The motor controller of a tracked cargo chassis needs a seat between the two drives, and the rear radio antenna needs one just behind it. Take the controller's centre as datum. Its base is 180 mm long and 152 mm wide, weighs 1.3 kg with its case, and has four holes for M5 screws on 150 by 138 mm, through a 3 mm foot.

The antenna weighs 30 g, has an M12 stud and stands 145 mm to the rear on the centreline. Support comes from the top of a cross member reaching from 53 mm ahead of the datum to 17 mm behind it, flat but for the 4 mm radius along each edge. Upright ribs leave 166 mm of width beside the controller; the reducers' shaft ends leave 152 mm further back. The place is wet and shaken. Yearly need: 300.

Both seats can lie at one height, so a single flat plate serves controller and antenna. It is laser cut from 5 mm mild steel S235, drilled, tapped, tumbled, and welded to the cross member.

The thickness comes from the M5 threads: cut straight into the plate they get 5 mm, one diameter, and need no nuts underneath.

The main part is 168 by 156 mm, which holds the screw pattern and leaves 5 mm to the rib on each side. A window of 132 by 116 mm takes out 0.6 kg. What remains rests on the member's flat in two strips, each 20 mm wide and 62 mm long.

A tongue 36 mm wide runs back between the reducers and ends in a round tip. Its 12.3 mm hole takes the antenna's stud. The antenna stands 128 mm behind the member, but its 30 g hardly load the tongue.

CAD program (FreeCAD, mm):

```python
"""Controller shelf."""

import FreeCAD as App
import Part
from FreeCAD import Vector

SIDES = (-1, 1)
PLATE = 5
CONTROLLER_X, CONTROLLER_SHELF, CONTROLLER_WINDOW = 360, (168, 156), (132, 116)
REAR_ANTENNA_X, TONGUE_W = 505, 36  # it stands between the reducers, open toward an operator who walks behind
CONTROLLER_HOLES = (150, 138)
SMALL_D = 12
SOCKET_PLAY = 0.3


def corners(width, height):
    return [(a * width / 2, b * height / 2) for a in SIDES for b in SIDES]


def rounded_plate(width, height, radius):
    plate = Part.makeBox(width, height, PLATE, Vector(-width / 2, -height / 2, 0))
    upright = [e for e in plate.Edges if e.BoundBox.ZLength > PLATE / 2]
    return plate.makeFillet(radius, upright)


antenna = REAR_ANTENNA_X - CONTROLLER_X
r = TONGUE_W / 2
tongue = Part.Wire([
    Part.LineSegment(Vector(0, -r, 0), Vector(antenna, -r, 0)).toShape(),
    Part.Arc(Vector(antenna, -r, 0), Vector(antenna + r, 0, 0), Vector(antenna, r, 0)).toShape(),
    Part.LineSegment(Vector(antenna, r, 0), Vector(0, r, 0)).toShape(),
    Part.LineSegment(Vector(0, r, 0), Vector(0, -r, 0)).toShape(),
])
tongue = Part.Face(tongue).extrude(Vector(0, 0, PLATE))

shelf = rounded_plate(*CONTROLLER_SHELF, 6).fuse(tongue).removeSplitter()
shelf = shelf.cut(rounded_plate(*CONTROLLER_WINDOW, 10))

shelf = shelf.cut(Part.makeCylinder((SMALL_D + SOCKET_PLAY) / 2, PLATE, Vector(antenna, 0, 0)))
for x, y in corners(*CONTROLLER_HOLES):
    shelf = shelf.cut(Part.makeCylinder(2.5, PLATE, Vector(x, y, 0)))  # tapped M5

result = shelf
Part.show(result)
```
